Both ends of a 107.95 mm pressure tube need a ring that seals in the tube and carries a removable cover, a dome at one end and a socket plate at the other. From the tube's end face inward, its bore is 101.4 mm for 8.5 mm, then 100 mm to a depth of 27; two opposite 3.4 mm holes lie 4.5 mm in. Each cover has six M3 holes on a 114 mm circle and needs a face seal within 104 mm. Leads of 3.5 mm pass through on a 76 mm circle. At the rear, 26 mm inside, a tray takes M3 screws at 42.5 mm to each side and 10 above the axis, a heat sink at 11 to each side and 43 below. Sea pressure is 1.5 MPa. 200 a year, one type for both ends.

Everything that seals is round, so the part is turned from 6061 and then drilled. An 80 mm opening lets the leads through. The plug is 99.9 mm across and 26 mm long, with two grooves for 3 mm O-rings squeezed by 20 percent; behind them 7.6 mm of wall remains.

Pressure drives the ring inward with 1.5 MPa x 7,854 mm2 = 11.8 kN. Its 126 mm rim takes that on the tube's end face, at about 16 MPa, so the two lock screws only hold it in air.

The threads must not become leaks. The six for the cover run through the 10 mm rim, but outside both the face seal and the tube, where it is wet anyway. The lock threads lie on the wet side of the O-rings and are blind, with 3 mm left to the bore. The face groove is 1.6 mm deep for a 2 mm cord. Tray and heat sink threads are blind from the dry end.

The part in OpenSCAD (millimetres):

```openscad
// Sealing flange.

$fn = 96;
FINE = 360;  // facets of the large turned faces
eps = 0.01;

PITCH = 0.5;  // M3
BREAK = 0.5;  // lead-in chamfer
SIDES = [-1, 1];
PLUG_L = 26;
PLUG_STEP = 8;
MOUTH = 0.7;
GROOVES = [-12, -19];
LOCK_Z = -4.5;
LOCK_THREAD = 6.6;
PLUG_CORD = 3;
PLUG_GROOVE_W = 4.15;
SQUEEZE = 0.2;
TUBE_BORE = 100;
FLANGE_D = 126;
FLANGE_T = 10;
FLANGE_BORE = 80;
FLANGE_PCD = 114;
FACE_SEAL = 92;
FACE_CORD = 2;
FACE_GROOVE_W = 2.65;
EAR_HOLE = [42.5, 10];
EAR_THREAD = 7;
SINK_SCREW = [11, -43];

PLUG_R = TUBE_BORE / 2 - 0.05;

// A blind tapped hole below z = 0: the thread, and two pitches of tap drill.
module tapped(d, depth, pitch = PITCH) {
    core = (d - pitch) / 2;
    end = -depth - 2 * pitch;
    rotate_extrude()
        polygon([[0, eps], [d / 2, eps], [d / 2, -depth], [core, -depth], [core, end], [0, end]]);
}

// Radius of the floor of an O-ring groove on a plug.
function gland(bore, cord) = bore / 2 - cord * (1 - SQUEEZE);

// The outside of a plug with two O-ring grooves, from its shoulder inward.
function plug(r, floor_r, width) = [
    [r + MOUTH, 0],
    [r + MOUTH, -PLUG_STEP],
    [r, -PLUG_STEP - MOUTH],
    for (top = GROOVES)
        each [[r, top], [floor_r, top], [floor_r, top - width], [r, top - width]],
    [r, 1.4 - PLUG_L],
    [r - BREAK, -PLUG_L]
];

// The outside of a disc, with both edges broken.
function rim(d, top, low = 0) = [
    [d / 2 - BREAK, top],
    [d / 2, top - BREAK],
    [d / 2, low + BREAK],
    [d / 2 - BREAK, low]
];

module body() {
    rotate_extrude($fn = FINE)
        polygon([
            [FLANGE_BORE / 2, FLANGE_T],
            each rim(FLANGE_D, FLANGE_T),
            each plug(PLUG_R, gland(TUBE_BORE, PLUG_CORD), PLUG_GROOVE_W),
            [FLANGE_BORE / 2, -PLUG_L]
        ]);
}

module face_groove() {
    depth = FACE_CORD * (1 - SQUEEZE);
    translate([0, 0, FLANGE_T - depth])
        linear_extrude(depth + eps)
            difference() {
                circle(FACE_SEAL / 2 + FACE_GROOVE_W, $fn = FINE);
                circle(FACE_SEAL / 2, $fn = FINE);
            }
}

module flange_bolts() {
    for (k = [0:5])
        rotate([0, 0, 30 + 60 * k])
            translate([FLANGE_PCD / 2, 0, -eps])
                cylinder(h = FLANGE_T + 2 * eps, d = 3);  // M3
}

module locks() {
    for (a = [0, 180])
        rotate([0, 0, a])
            translate([PLUG_R + MOUTH, 0, LOCK_Z])
                rotate([0, 90, 0])
                    tapped(3, LOCK_THREAD);
}

module flange_taps() {
    for (p = [EAR_HOLE, SINK_SCREW], side = SIDES)
        translate([side * p[0], p[1], -PLUG_L])
            rotate([180, 0, 0])
                tapped(3, EAR_THREAD);
}

difference() {
    body();
    face_groove();
    flange_bolts();
    locks();
    flange_taps();
}
```
